A toy car's windscreen, headlamps and bonnet vents must glow red from lamps on a board below, through openings in a shell 1.5 mm thick. Measured forward from the rear of two screw axes on the centreline, the windscreen opening runs from −2.2 to 17.8 mm and is 28.4 mm wide; on each side a vent lies at 19.4 to 25 mm, 8.4 to 12.6 mm off centre, and a lamp at 30.5 to 50.5 mm, 6.5 to 12.2 mm off centre. The second screw is 26 mm ahead and 9.8 mm lower; at both, a 4.8 mm boss of the shell comes down into a socket, 0.8 mm deep, in the top of a chassis well 7.2 mm across, and the closing shell must hold the glazing against a child's push, in 100,000 toys a year.

Five windows close together are easier to mould and fit as one piece than as five. Clear red polycarbonate gives the colour and takes knocks. It is injection moulded with a straight vertical pull, so all the windows rise the same way from one sheet, 1.45 mm thick measured vertically.

The windows have a gap of 0.2 to 0.3 mm round them at the top. It is 0.15 mm of fit plus the mould's draft, which the program counts from z = 28 for the windscreen and from z = 21 for the lamps and vents. They end 0.3 mm below the shell's skin, which keeps them from scratches. A stepped strip on each side of the windscreen rises to the skin. The windscreen is hollowed behind to 1.45 mm, with a deeper rim at its edge.

The sheet runs on under the roof and the bonnet, so the piece cannot come out upward. Against a push from outside, a collar at each screw stands on the chassis well. It is 7.5 mm across, with a 5.2 mm hole that clears the 4.8 mm boss. The body's own screws therefore trap the glazing, and it needs none itself. Ahead of the second collar the sheet splits into two arms, one to each lamp.

CAD program (CadQuery, mm):

```python
"""Glazing. Windscreen, lamps and vents, which stand on one clear sheet under the bonnet.
y runs forward and z up; the rear screw axis is at y = 21."""

import math
import cadquery as cq

WALL, THIN_WALL = 1.5, 1.2
DRAFT = 1
BORE_DRAFT = 0.7
FIT = 0.15  # between the glazing and the shell, before draft
WAIST_X = 16.8
TAIL_Y = 83.4
CABIN = [(14, 43.5, (9.6, 41.2), (WAIST_X + 0.05, 35.3), (WAIST_X + 0.05, -0.6)),
         (30.3, 43, (9.4, 40.8), (16.5, 35), (16.5, -0.3)),
         (43, 19.5, (5.2, 17.4), (9, 11.5), (12, 0.2))]
ROOF_TOP, ROOF_ACROSS, ROOF_ALONG = (12.5, 41.8), 36, 52
BONNET = [(27, 16.5, (16.25, 27), (14.4, 30.6), 32.2),
          (41, 16.5, (16.25, 26.8), (14, 30.6), 32.4),
          (52, 16.5, (16.25, 23.5), (13.6, 28.2), 31.2),
          (63, 16.5, (16.3, 19.4), (12.7, 25.2), 28.4),
          (73, 14.4, (14.2, 18), (11, 22.2), 24.3),
          (85, 8.6, (8.45, 17.4), (7.9, 18.5), 19.1)]
WINDSCREEN = [(0, 24.4), (9.4, 18.8), (14.2, 29), (13.4, 33.6), (0, 38.8)]
LAMP = [(6.5, 71.5), (7, 60), (8.3, 53.3), (10.3, 51.5), (12.2, 53), (11.9, 57.5), (10.8, 61), (8.1, 71)]
VENT = [(8.4, 43.2), (12.6, 40.4), (12.2, 45.8), (10.6, 46)]
SUN_STRIP = [(2.4, 22), (3.4, 26.2), (7.6, 24.6), (9.2, 26.8), (13, 24.2), (10, 17)]  # on the windscreen
GLAZING_SCREWS = [(0, 21, 32.2), (0, 47, 22.4)]  # x, y, and z of the boss's end
BOSS_D = 4.8
SOCKET_PLAY = 0.4
SOCKET_DEEP = 0.8
GLAZING = [(5, 17), (5, 27), (10.6, 32), (12.9, 38), (12.7, 47), (12.1, 57), (9, 73), (5.2, 73), (5.2, 53)]
GLAZING_THICK, PANE_THICK, PANE_SUNK, COLLAR_D = 1.45, 2.8, 0.3, 7.5


def both(points):
    """The points, and their like on the other side of the middle."""
    return [*points, *((-x, y) for x, y in reversed(points))]


def post(at, d, start, end, draft):
    """A round post along z about (x, y), d across at its start; it narrows by draft."""
    length = end - start
    return cq.Solid.makeCone(d / 2, d / 2 - length * math.tan(math.radians(draft)), length, cq.Vector(*at, start))


def cabin(inset=0.0):
    """A loft upward through plans with a bowed front, under a domed roof. With inset: the room inside."""
    wires = []
    for z, front, flank, corner, back in CABIN:
        bow = [(0, front - inset), (flank[0] - inset / 2, flank[1] - inset * 0.9), (corner[0] - inset, corner[1] - inset * 0.6)]
        wires.append(
            cq.Workplane("XY", origin=(0, 0, z - 0.7 * inset))
            .spline([(-x, y) for x, y in bow[:0:-1]] + bow)
            .polyline(both([(back[0] - inset, back[1] + inset)]), includeCurrent=True)
            .close()
            .val()
        )
    y, z = ROOF_TOP
    edge = z - inset - ROOF_ACROSS + math.sqrt(ROOF_ACROSS ** 2 - 20 ** 2)
    axis_z = z - ROOF_ALONG
    over = (
        cq.Workplane("XZ", origin=(0, y, 0))
        .moveTo(-20, edge)
        .threePointArc((0, z - inset), (20, edge))
        .lineTo(20, 70)
        .lineTo(-20, 70)
        .close()
        .revolve(48, (0, axis_z), (1, axis_z))
        .rotate((0, y, axis_z), (1, y, axis_z), -24)
    )
    return cq.Workplane(obj=cq.Solid.makeLoft(wires, True)).cut(over)


def bonnet(inset=0.0):
    wires = []
    for y, foot, flank, shoulder, crown in BONNET:
        x, z = shoulder[0] - inset * 0.6, shoulder[1] - inset
        wires.append(
            cq.Workplane("XZ", origin=(0, y, 0))
            .moveTo(-x, z)
            .threePointArc((0, crown - inset * 1.05), (x, z))
            .polyline(both([(flank[0] - inset, flank[1] - inset * 0.6), (foot - inset, 12 - inset)]), includeCurrent=True)
            .close()
            .val()
        )
    start, end = BONNET[0][0] + 1 + inset, TAIL_Y - inset
    ends = (
        cq.Workplane("YZ")
        .polyline([(start, 0), (end + 0.8, 0), (end - 1.2, 40), (start + 1, 40)])
        .close()
        .extrude(30, both=True)
    )
    return cq.Workplane(obj=cq.Solid.makeLoft(wires)).intersect(ends)


def windscreen(gap):
    top, corner, side, foot, front = WINDSCREEN
    return (
        cq.Workplane("XY", origin=(0, 0, 28))
        .moveTo(-corner[0], corner[1])
        .threePointArc(top, corner)
        .lineTo(*side)
        .lineTo(*foot)
        .threePointArc(front, (-foot[0], foot[1]))
        .lineTo(-side[0], side[1])
        .close()
        .offset2D(-gap, "intersection")
        .extrude(20, taper=BORE_DRAFT)
    )


def lens(outline, gap):
    """A lamp or vent, on both sides."""
    return (
        cq.Workplane("XY", origin=(0, 0, 21))
        .polyline(outline)
        .close()
        .offset2D(-gap, "intersection")
        .extrude(12, taper=BORE_DRAFT)
        .mirror("YZ", union=True)
    )


sheet = cabin(WALL + FIT).union(bonnet(WALL + FIT))
under_glazing = sheet.translate((0, 0, -GLAZING_THICK))
pane = cabin(PANE_SUNK)
window = windscreen(FIT)

plan = cq.Workplane("XY", origin=(0, 0, 18)).polyline(both(GLAZING)).close().extrude(24, taper=BORE_DRAFT)
glazing = sheet.intersect(plan)
glazing = glazing.union(pane.intersect(window).cut(pane.translate((0, 0, -PANE_THICK))))

strips = (
    cq.Workplane("XY", origin=(0, 0, 28))
    .polyline(SUN_STRIP)
    .close()
    .extrude(17)
    .mirror("YZ", union=True)
)
glazing = glazing.union(cabin().intersect(window).intersect(strips).cut(pane.translate((0, 0, -1))))

for outline in (LAMP, VENT):
    glazing = glazing.union(bonnet(PANE_SUNK).intersect(lens(outline, FIT)))

# A collar at each end of the windscreen stands on a well of the chassis
for x, y, z in GLAZING_SCREWS:
    under_glazing = under_glazing.cut(cq.Workplane(obj=post((x, y), COLLAR_D, z + SOCKET_DEEP, 42, -DRAFT)))
glazing = glazing.cut(under_glazing)
glazing = glazing.cut(pane.translate((0, 0, -GLAZING_THICK)).intersect(windscreen(FIT + THIN_WALL)))
for x, y, z in GLAZING_SCREWS:
    glazing = glazing.cut(cq.Workplane(obj=post((x, y), BOSS_D + SOCKET_PLAY, z + SOCKET_DEEP, 45, -DRAFT)))

result = glazing
```
